A hand-carried scanner has two upright side frames, each a 20 mm aluminium plate. Four equal spacers must hold them parallel, with 130 mm between their inner faces.

- In the first frame, each spacer meets a blind M5 thread in the inner face, which takes 10 mm of screw.
- In the second, it meets a through hole countersunk on the outside for an M5 screw.
- At every place the frames offer a flat at least 12 mm across.
- The places, from one datum, are (1, 240), (−10, 127), (−16, 47) and (−150, 37) mm.

People will pick the scanner up by one frame. About 50 N then hangs on the far ends of the four spacers together; allow three times that for jolts. Weight counts, and the spacers are in sight and get touched. The yearly need is 240.

Parallel frames need four equal lengths with square ends. A round rod gives both with little work: drawn 10 mm aluminium bar, faced to 130 mm and tapped M5 at each end on the lathe. The bar's own surface stays as the outside and is anodised black.

Each end takes 10 mm of thread: half of a 20 mm stud at the first frame, and the tip of a 30 mm countersunk screw through the second. The thread is cut 11.6 mm deep, so neither bottoms before the joint is tight.

With jolts, each rod carries 3 × 50/4 = 37.5 N sideways. Held square at both ends, it bends with 37.5 × 65 = 2,440 N mm, which is 26 MPa at the tapped section, far below what the alloy bears. Steel would add weight for no need. At 10 mm the rod seats fully on the 12 mm flats and leaves 2.5 mm of wall round the thread.

CAD program (OpenSCAD, mm):

```openscad
// Cross rod.

$fn = 96;

SIDE_FRAME_T = 20;
SIDE_FRAME_PITCH = 150;
ROD_D = 10;

ROD_L = SIDE_FRAME_PITCH - SIDE_FRAME_T;

THREAD_D = 5;
THREAD_PITCH = 0.8;
ROD_STUD_L = 20;

eps = 0.01;

module bore(d, depth) {
    translate([0, 0, -depth])
        cylinder(d = d, h = depth + eps);
}

// Blind threads, two pitches longer than what enters them, over three pitches of core hole.
module tapped(d, pitch, engaged) {
    bore(d, engaged + 2 * pitch);
    bore(d - pitch, engaged + 5 * pitch);
}

difference() {
    translate([0, 0, -ROD_L])
        cylinder(d = ROD_D, h = ROD_L);

    tapped(THREAD_D, THREAD_PITCH, ROD_STUD_L / 2);
    translate([0, 0, -ROD_L])
        rotate([180, 0, 0])
            tapped(THREAD_D, THREAD_PITCH, ROD_STUD_L / 2);
}
```
